Each time a breaker opens, its tripping plunger has to be pushed back onto a magnet. This lever does it, and must then keep out of the way while the breaker is closed, without a spring.

It turns on an 8 mm pivot, the datum. With the breaker open, a 6 mm pin on the main shaft has come forward to a point 30 mm behind and 25 mm below. The plunger's collar, 16 mm across, has its axis 38 mm above; its front face must then be held 9.5 mm behind the pivot, against 65 N. When the plunger fires, the collar comes forward up to 11 mm. The plunger's rod, 6 mm thick, runs through the collar, so push beside it. A fixed plate stands 13 mm ahead, from 14 mm above the pivot upward. 1,000 a year.

All the motion lies in one plane, so a flat lever will do: 3 mm DC01, laser-cut and zinc-plated. Flat, it also passes beside the plunger's rod and still bears on the collar.

A foot reaches 34 mm down, with its rear face 27 mm behind the pivot, where the pin's front ends up. Pushed forward, it drives the nose back. The nose is round, 5.5 mm in radius about a point 38 mm up, and stands out from a narrower arm, so it can go on touching the collar near its axis as it turns. The pin has to push 65 x 38 / 25 = 99 N. At the pivot hole the nose's 65 N bend the 18 mm wide hub to about 17 MPa, and the arm just above it, 14 mm wide, to about 19 MPa.

The third arm is a weight that reaches forward and ends in a 13 mm radius. It outweighs the foot, so when the pin leaves, the nose tips forward until it rests on the fixed plate, 11.5 mm on. The weight passes below that plate's edge.

Tipped like that, the nose clears the fired collar by 0.5 mm. The arm below it leans back, and if it were as wide as the nose, it would stand 1.4 mm in the way of the collar's lower edge. So it narrows toward a round of 3.5 mm radius, 1 mm ahead of the nose's centre. That sets its rear edge about 2.5 mm further forward there, and it clears the collar by 1 mm.

The model, in FreeCAD:

```python
"""Reset lever. As the breaker opens, the main shaft's pin wipes its foot forward, and its nose pushes the reset collar back. As it closes, the heavy tail drops the nose out of the collar's way."""

import math
import FreeCAD as App
import Part
from FreeCAD import Vector

SHEET = 3
MAIN = (235, 250)
WEIGHT_PINS = ((45, 0), (48, 42))
ACTUATOR = (127, 313)
RESET_PIVOT = (310, 275)
RESET_NOSE = (306, ACTUATOR[1])
NOSE_R = 5.5


def polar(centre, radius, angle):
    return Vector(0, centre[0] + radius * math.cos(math.radians(angle)), centre[1] + radius * math.sin(math.radians(angle)))


def heading(a, b):
    return math.degrees(math.atan2(b[1] - a[1], b[0] - a[0]))


O = (0, 0)
RESET_PIN = (MAIN[0] + WEIGHT_PINS[0][0], MAIN[1] + WEIGHT_PINS[0][1])
NOSE = (RESET_NOSE[0] - RESET_PIVOT[0], RESET_NOSE[1] - RESET_PIVOT[1])


def outline(*corners):
    """A face through corners (u, v) or (u, v, radius)."""
    points, runs, edges = [Vector(0, c[0], c[1]) for c in corners], [], []
    for k, (corner, at) in enumerate(zip(corners, points)):
        if len(corner) > 2:
            back = (points[k - 1] - at).normalize()
            on = (points[(k + 1) % len(points)] - at).normalize()
            half = back.getAngle(on) / 2
            reach, crown = corner[2] / math.tan(half), corner[2] / math.sin(half) - corner[2]
            runs.append((at + back * reach, at + (back + on).normalize() * crown, at + on * reach))
        else:
            runs.append((at,))
    for run, following in zip(runs, runs[1:] + runs[:1]):
        if len(run) == 3:
            edges.append(Part.Arc(*run).toShape())
        edges.append(Part.makeLine(run[-1], following[0]))
    return Part.Face(Part.Wire(edges))


def lever(a, radius_a, b, radius_b):
    """Two round ends and their tangents."""
    way, flare = heading(a, b), math.degrees(math.acos((radius_a - radius_b) / math.dist(a, b)))
    tail = [polar(a, radius_a, way + t) for t in (flare, 180, -flare)]
    tip = [polar(b, radius_b, way + t) for t in (-flare, 0, flare)]
    return Part.Face(Part.Wire([
        Part.Arc(*tail).toShape(),
        Part.makeLine(tail[2], tip[0]),
        Part.Arc(*tip).toShape(),
        Part.makeLine(tip[2], tail[0]),
    ]))


face, low = RESET_PIN[0] - RESET_PIVOT[0] + 3, RESET_PIN[1] - RESET_PIVOT[1] - 9
thickness = Vector(SHEET, 0, 0)

arm = lever(O, 8, (NOSE[0] + 1, NOSE[1]), NOSE_R - 2).extrude(thickness)  # narrower than the nose: tipped forward, it clears the fired collar
nose = Part.makeCylinder(NOSE_R, SHEET, Vector(0, *NOSE), Vector(1, 0, 0))
weight = lever(O, 9, (38, -6), 13).extrude(thickness)
foot = outline((0, 6), (face, -3, 4), (face, low, 3), (face + 10, low, 5), (7, -3)).extrude(thickness)
bore = Part.makeCylinder(8.1 / 2, SHEET + 2, Vector(-1, 0, 0), Vector(1, 0, 0))

result = arm.multiFuse([nose, weight, foot]).cut(bore).removeSplitter()
Part.show(result)
```
